- Lid for a drone's hollow front arm. It keeps dirt off the electronics and must stiffen the arm against twist.
- Datum: the arm's centre line, u from the hinge pin, z from the arm's underside.
- The arm is a trough with 1.2 mm walls (thicker inboard of u = 38) that lean in by 1° toward the floor. At the rim it is 13 mm wide at u = 31 and 9.6 mm at u = 99.8, where the round motor pod begins. Its rim falls from z = 21.2 at u = 27 to z = 15 at u = 99.8.
- Fixing points in the trough's floor: u = 34, 1 mm aft of the centre line, and u = 88 on it, both at z = 2.9, reached from below.
- A 1 mm controller board stands on edge along the centre line, u = 40 to 82, with its top at z = 13.3. The lid must stop it from lifting.
- Twist: a sideways scrape of 5.5 N at the foot, 59 mm below the beam's middle, gives 0.32 N m.
- The arm is never opened for repair. 50,000 a year.

An open trough is weak in twist: 0.32 N m would put about 17 MPa into its walls near the motor. Closed to a box of about 130 mm² it sees about 320 / (2 x 130 x 1.1) = 1.1 MPa. The joint must carry shear all along, so two screws alone are not enough.

I mould the lid in ABS, like a shallow roof about 1.1 mm thick, and cement it to the arm. Lips 1 mm thick reach 1.5 mm into the trough from u = 39 to 96. They stand 0.15 to 0.18 mm off its walls, which leaves a film of cement. The lips are upright and the walls lean in, so I set each lip toward the centre line, by 0.05 mm at u = 39 and 0.13 mm at u = 96. Without this the gap would be 0.10 to 0.13 mm at u = 39, but only 0.03 to 0.05 mm at u = 96, where the spread of the mouldings could close it. The lips run up into the roof, so that no undercut is left above them.

Two long bosses reach down to z = 2.9 for screws from below. These hold the lid while the cement sets, and no screw shows on top.

Two slotted ribs grip the top 1.5 mm of the controller board near its ends.

The part in FreeCAD (millimetres):

```python
"""Front right cover. The origin is on the hinge pin's axis, level with the arm's underside; x is u, the arm's centre line lies at y = 3.5, and aft is toward -y."""

import math
import FreeCAD as App
import Part
from FreeCAD import Vector

WALL = 1.2
RIB = 1.0  # at its tip
DRAFT = 1.0
RIB_DRAFT = 0.6
PILOT = 1.3
BOSS = 4.0
BOARD = 1.0  # thickness of every circuit board
FRONT_OFFSET = -3.5
ARM_ROOT, ARM_TIP = 6.5, 4.9  # half widths
TAPER_FROM = 27
RIM_ROOT, RIM_TIP, RIDGE_ROOT, RIDGE_TIP = 21.2, 15, 23.3, 18.3  # side wall and cover, at TAPER_FROM and COVER_END
COVER_END = 99.8
FRONT_ROOT = [(26.5, 3), (12.9, -4.5), (14.6, -10)]
ROOT_END = 38
ARM_SCREWS, ARM_SEAT = [(34, 1), (88, 0)], 2.9
COVER_LIP, LIP_END = 1.5, 96  # the cover's lips reach this far into the arm, from ROOT_END outward
ESC_U, ESC_SIZE = 61, (42, 12)  # speed controller


def slope(height, degrees):
    return abs(height) * math.tan(math.radians(degrees))


def outline(corners, inset=0.0, z=0.0):
    """The points of the closed outline through corners at height z, moved inward by inset."""
    points = [Vector(c[0], c[1], z) for c in corners]
    hand = math.copysign(1, sum(a.cross(b).z for a, b in zip(points, points[1:] + points[:1])))
    moved = []
    for k, point in enumerate(points):
        come = (point - points[k - 1]).normalize()
        go = (points[(k + 1) % len(points)] - point).normalize()
        moved.append(point + Vector(-come.y - go.y, come.x + go.x, 0) * (hand * inset / (1 + come.dot(go))))
    return moved


def closed(points):
    return Part.makePolygon(points + points[:1])


def boss(at, tip, root, d=BOSS, draft=RIB_DRAFT):
    """A drafted boss of diameter d at its tip."""
    return Part.makeCone(d / 2, d / 2 + slope(root - tip, draft), root - tip, Vector(at[0], at[1], tip))


def pilot(at, mouth, depth, d=PILOT):
    """A drafted blind hole for a thread-forming screw."""
    r = (d + 0.08) / 2
    return Part.makeCone(r, r - slope(depth, DRAFT), depth, Vector(at[0], at[1], mouth))


def rib(a, b, tip, root, thick=RIB, draft=RIB_DRAFT):
    """A drafted rib from a to b, of that size at its tip."""
    a, b = Vector(a[0], a[1], 0), Vector(b[0], b[1], 0)
    side = Vector(a.y - b.y, b.x - a.x, 0).normalize() * (thick / 2)
    corners = [(p.x, p.y) for p in (a - side, b - side, b + side, a + side)]
    base = closed(outline(corners, 0, tip))
    if not draft:
        return Part.Face(base).extrude(Vector(0, 0, root - tip))
    return Part.makeLoft([base, closed(outline(corners, -slope(root - tip, draft), root))], True, True)


def arm_plan(end):
    """An arm seen from above."""
    v = FRONT_OFFSET
    tip = ARM_ROOT + (ARM_TIP - ARM_ROOT) * (end - TAPER_FROM) / (COVER_END - TAPER_FROM)
    return [*FRONT_ROOT, (TAPER_FROM + 4, v - ARM_ROOT), (end, v - tip), (end, v + tip), (TAPER_FROM + 4, v + ARM_ROOT)]


def arm_slope(heights, x):
    """The height at x of the plane through a height at the arm's root and one at its tip."""
    root, tip = heights
    return root + (tip - root) * (x - TAPER_FROM) / (COVER_END - TAPER_FROM)


def beneath(heights, depth):
    """The space more than depth below a sloping plane, measured square to it."""
    drop = depth * math.hypot(1, (heights[1] - heights[0]) / (COVER_END - TAPER_FROM))
    side = closed([Vector(0, -50, 0), Vector(120, -50, 0),
                   Vector(120, -50, arm_slope(heights, 120) - drop), Vector(0, -50, arm_slope(heights, 0) - drop)])
    return Part.Face(side).extrude(Vector(0, 100, 0))


def make_arm_cover():
    v = FRONT_OFFSET
    rim, ridge = (RIM_ROOT, RIM_TIP), (RIDGE_ROOT, RIDGE_TIP)
    plan = [(u + 0.7 * (k < 3), w) for k, (u, w) in enumerate(arm_plan(COVER_END))]
    chamfers = [(0.3, 0.5), (0.3, 0), (0.3, 0.5), (0, 0.6), (-0.3, 1.9), (-0.3, 1.9), (0, 0.6)]  # the bevel widens toward the motor
    top = [(u + along, w - math.copysign(across, w - v)) for (u, w), (along, across) in zip(plan, chamfers)]

    def laid(corners, heights, inset=0.0, drop=0.0):
        return closed([Vector(p.x, p.y, arm_slope(heights, p.x) - drop) for p in outline(corners, inset)])

    cover = Part.makeLoft([laid(plan, rim), laid(top, ridge)], True, True)
    cover = cover.cut(Part.makeLoft([laid(plan, rim, 1.25, 0.2), laid(top, ridge, 1.1, 1.1)], True, True))

    # lips, cemented into the arm, close the beam against twisting
    walls = [ARM_ROOT + (ARM_TIP - ARM_ROOT) * (u - TAPER_FROM - 4) / (COVER_END - TAPER_FROM - 4) - WALL - 0.15 - lean - RIB / 2
             for u, lean in ((ROOT_END + 1, 0.05), (LIP_END, 0.13))]  # the arm's walls lean in toward its floor
    lips = [rib((ROOT_END + 1, v + s * walls[0]), (LIP_END, v + s * walls[1]), 12, 26, draft=0)
            .cut(beneath(rim, COVER_LIP)).common(beneath(ridge, 0.9)) for s in (1, -1)]

    # screw bosses, and keepers that hold the speed controller
    esc_top = WALL + 0.1 + ESC_SIZE[1]
    keepers = [ESC_U + s * (ESC_SIZE[0] / 2 - 1) for s in (1, -1)]
    posts = [s.common(beneath(ridge, 0.6))
             for s in [*[boss((u, v + w), ARM_SEAT, 30, BOSS - 0.3) for u, w in ARM_SCREWS],
                       *[rib((u, v - 1.8), (u, v + 1.8), esc_top - 1.5, 30) for u in keepers]]]
    cover = cover.fuse(lips + posts).removeSplitter()

    slot = Part.makeBox(keepers[0] - keepers[1] + 4, BOARD + 0.1, esc_top,
                        Vector(keepers[1] - 2, v - BOARD / 2 - 0.05, 0))
    return cover.cut([*[pilot((u, v + w), ARM_SEAT, 6) for u, w in ARM_SCREWS], slot])


shape = make_arm_cover()

result = shape.mirror(Vector(0, 0, 0), Vector(0, 1, 0))
Part.show(result)
```
